Three rollers orbit a bare 2.3 mm motor shaft in a small pump head, and this part keeps them 120 degrees apart on a 6.825 radius at up to 190 turns a minute. The rollers are acetal, 14.8 long with 4.0 bores; shaft and tube position them, but with the head off the shaft the tube can press each one inward with up to 45 N. Taking the rollers' rear ends as datum, the head's rear wall lies 1.8 behind and has an 8.0 bore, 3 deep, for a bearing; the room is 25 across. At the front a 1.2 thick disc with 2.4 holes on the same radius, countersunk to 3.8, must be fixed on for good. 20,000 a year.

The part spaces the rollers and hardly drives them, so the pins can be loose: 3.6 mm in a 4.0 mm bore. Shaft and tube then settle each roller without a fight.

PA6 is tough, runs well against acetal and can be heat-staked. It is moulded in one piece: a 20 mm disc 1.4 mm thick, three pins and a hub. With the head off, a pin sees about 45 x 15.2 / 8 = 86 N mm if the roller spreads the load and the pin's ends are simply held, or about 21 MPa at its middle.

The pins are cored 1.5 mm from behind to limit sink at their roots. Each ends in a shoulder, which sets 0.2 mm of end play at both ends of the roller, and a 2.2 mm stud that is melted into the countersink.

The hub is 7.6 mm, 0.2 mm clear all round, with a chamfer to find its bearing. Its 4.8 mm bore clears the shaft.

The model, in CadQuery:

```python
"""Carrier, with its studs heat-staked flush into the cap, the disc at the front.

For the part as moulded, set stud to the length of its plain studs: 2.0 fills the cap's hole and countersink.
z = 0 is the front face of the carrier's own disc, 0.2 behind the rollers' rear ends; z runs forward, to the cap.
"""

import cadquery as cq

DRAFT = 0.5
SHAFT_D = 2.3
RACE_R = 14
FACE_Z = 21
FLOOR_T, FACE_T = 1.4, 1.4  # behind and before the rotor
GAP = 1.5  # roller to race; 1.58 to 1.65 under 45 N from the tube, against two walls of 1
TRACK_R = RACE_R - GAP
ROLLER_D = TRACK_R - SHAFT_D / 2  # at the tube; the tread has draft, and the roller leans by as much to lie flat on the shaft
ORBIT_R = (SHAFT_D + ROLLER_D) / 2
DISC_D, HUB_D, HUB_BORE = 20, 7.6, 4.8
DISC_T = 1.4
CAP_T = 1.2
HUB_L = 3
HUB_LEAD = 0.7
PLAY = 0.2
PIN_D = 3.6
PIN_BORE = 1.5
PIN_CORED = 6
STUD_D = 2.2
STAKE_D = 3.8
CARRIER_Z, CAP_Z = FLOOR_T + PLAY + DISC_T, FACE_Z - FACE_T - PLAY - CAP_T
stud = None

shoulder = CAP_Z - CARRIER_Z
hub = (
    cq.Workplane("XY")
    .circle(HUB_D / 2)
    .extrude(-(DISC_T + HUB_L))
    .faces("<Z")
    .edges()
    .chamfer(HUB_LEAD)
)
pins = (
    cq.Workplane("XY")
    .polarArray(ORBIT_R, 0, 360, 3)
    .circle(PIN_D / 2)
    .extrude(shoulder, taper=DRAFT)
)
cores = (  # cores the pins
    cq.Workplane("XY", origin=(0, 0, -DISC_T))
    .polarArray(ORBIT_R, 0, 360, 3)
    .circle(PIN_BORE / 2)
    .extrude(PIN_CORED, taper=DRAFT)
)
studs = (
    cq.Workplane("XY", origin=(0, 0, shoulder))
    .polarArray(ORBIT_R, 0, 360, 3)
    .circle(STUD_D / 2)
    .extrude(stud or CAP_T)
)

carrier = (
    cq.Workplane("XY")
    .circle(DISC_D / 2)
    .extrude(-DISC_T)
    .union(hub)
    .faces("<Z")
    .workplane()
    .hole(HUB_BORE)
    .union(pins)
    .cut(cores)
    .union(studs)
)
if not stud:
    stake_h = (STAKE_D - STUD_D) / 2
    stake = cq.Solid.makeCone(STUD_D / 2, STAKE_D / 2, stake_h)
    stakes = (
        cq.Workplane("XY", origin=(0, 0, shoulder + CAP_T - stake_h))
        .polarArray(ORBIT_R, 0, 360, 3)
        .eachpoint(lambda loc: stake.moved(loc), combine=True)
    )
    carrier = carrier.union(stakes)

result = carrier
```
